- Job: end contact for one AAA cell in a toy's battery bay, and the point where a lead is soldered on.
- Datum: the cell's axis at the bay's end wall.
- The bay's roof is 5.4 above the axis and 1.2 thick, with a slot 3.6 wide through it at the end wall. The slot reaches 0.2 behind the wall's face, and the roof ends 1 mm behind the slot.
- Just under the roof, a holder 7.6 wide, 0.5 deep and 1 high keeps the contact upright; its lips leave 5.8 open toward the cell.
- It meets either the cell's plus button, 3.7 across, or a 4 mm coil spring soldered on the axis. Push: about 3 N.
- A second contact stands 11.2 to the side and must not touch.
- Above the roof, a 0.6 mm lead is soldered on; 4 mm is free behind the slot.
- Current 0.35 A, 0.9 A at the start. Dry, but cells may leak.
- 200,000 a year, two per toy.

A flat plate does the whole job. It is blanked from 0.3 mm DC01 strip, soft enough to fold by hand at assembly, and nickelled so that it resists corrosion and takes solder.

The plate is 7.4 mm wide, so the holder's lips catch both upper corners and 3.8 mm stays free to the next contact. It reaches 2.6 mm below the axis, enough to back the whole 4 mm spring. The cell's push keeps the lower part against the wall.

A 3.2 mm tab rises through the roof slot and folds back over the roof, away from the cell, at 0.15 mm inside radius. That one fold locks the contact without a rivet or screw. The tab runs on for 3 mm and has a 0.9 mm hole for the lead, so the joint is made above the roof, clear of the cell.

The model, in CadQuery:

```python
"""Terminal, as fitted, with its tab folded. The origin is the cell's axis at the end wall; y is up and z points to the cell."""

import cadquery as cq

RIB = 1.2
CELL_Z = 33
BAY_TOP = 38.4
DECK_Z = BAY_TOP + RIB
STRIP, CONTACT_WIDTH, CONTACT_CORNER, CONTACT_SPAN = 0.3, 7.4, 0.6, (-2.6, BAY_TOP - CELL_Z)
TAB_WIDTH = 3.2
TERMINAL_TAB = 3
TAB_HOLE_D = 0.9
TAB_HOLE_AT = 1.4
FOLD_R = 0.15
width = CONTACT_WIDTH
run = TERMINAL_TAB

(bottom, top), deck = CONTACT_SPAN, DECK_Z - CELL_Z
plate = (
    cq.Workplane("XY")
    .center(0, (top + bottom) / 2)
    .rect(width, top - bottom)
    .extrude(STRIP)
    .edges("|Z")
    .fillet(CONTACT_CORNER)
)

tab = (
    cq.Workplane("YZ")
    .moveTo(top, 0)
    .lineTo(deck - FOLD_R, 0)
    .tangentArcPoint((deck, -FOLD_R), relative=False)
    .lineTo(deck, -FOLD_R - run)
    .lineTo(deck + STRIP, -FOLD_R - run)
    .lineTo(deck + STRIP, -FOLD_R)
    .tangentArcPoint((deck - FOLD_R, STRIP), relative=False)
    .lineTo(top, STRIP)
    .close()
    .extrude(TAB_WIDTH / 2, both=True)
    .faces("<Z")
    .edges("|Y")
    .fillet(CONTACT_CORNER)
    .faces(">Y")
    .workplane(origin=(0, 0, -FOLD_R - TAB_HOLE_AT))
    .hole(TAB_HOLE_D)  # for a lead
)

result = plate.union(tab)
```
